Behind a robot's smoked visor sits a camera with a pinhole lens, which looks out through a round hole. This part lines that hole and gives it a clean, dark rim. The hole is 11 mm across in plastic 2.5 mm thick. Measured inward from the visor's outer face, the lens's flat front is at 7.7 mm, and the camera must see a cone 40° wide from there. Nothing loads the part except a cleaning cloth. 100 robots a year take one each.

The view sets the bore and the hole sets the outside. I make a plain ring, 10.9 mm outside, which leaves 0.05 mm all round for adhesive.

It is 4 mm long in a 2.5 mm visor. About 0.9 mm stands out in front as a rim, and the rest stands a little way inside, well clear of the lens. The ring hides the hole's routed wall, but it has no flange to lap the edge, so a thin line of adhesive shows round it. Behind its chamfer, the bore then ends 8.3 mm from the pinhole. With a 7 mm bore the half angle is atan(3.5 / 8.3) = 23°, so the camera sees about 46°. A 6 mm bore would give just under 40°.

At 100 a year a lathe makes it from 6061 bar in one short cycle with no tool to pay for. It is painted black, so the bore throws no glare into the lens. Chamfers of 0.3 mm on all edges spare the cleaning cloth and help the ring into its hole.

The model, in OpenSCAD:

```openscad
// Port ring. Z points out of the visor; 0 is the ring's front end, which stands proud of the visor's outer face.

$fn = 96;

bore_d = 7;
outside = 10.9;
top = 0;
bottom = -4;
edge = 0.3;

// Revolves a rectangular section about Z, with all four corners chamfered.
module ring(bore_d, outside, top, bottom, edge) {
    rotate_extrude()
        polygon([
            [bore_d / 2, top - edge],
            [bore_d / 2 + edge, top],
            [outside / 2 - edge, top],
            [outside / 2, top - edge],
            [outside / 2, bottom + edge],
            [outside / 2 - edge, bottom],
            [bore_d / 2 + edge, bottom],
            [bore_d / 2, bottom + edge]
        ]);
}

ring(bore_d, outside, top, bottom, edge);
```
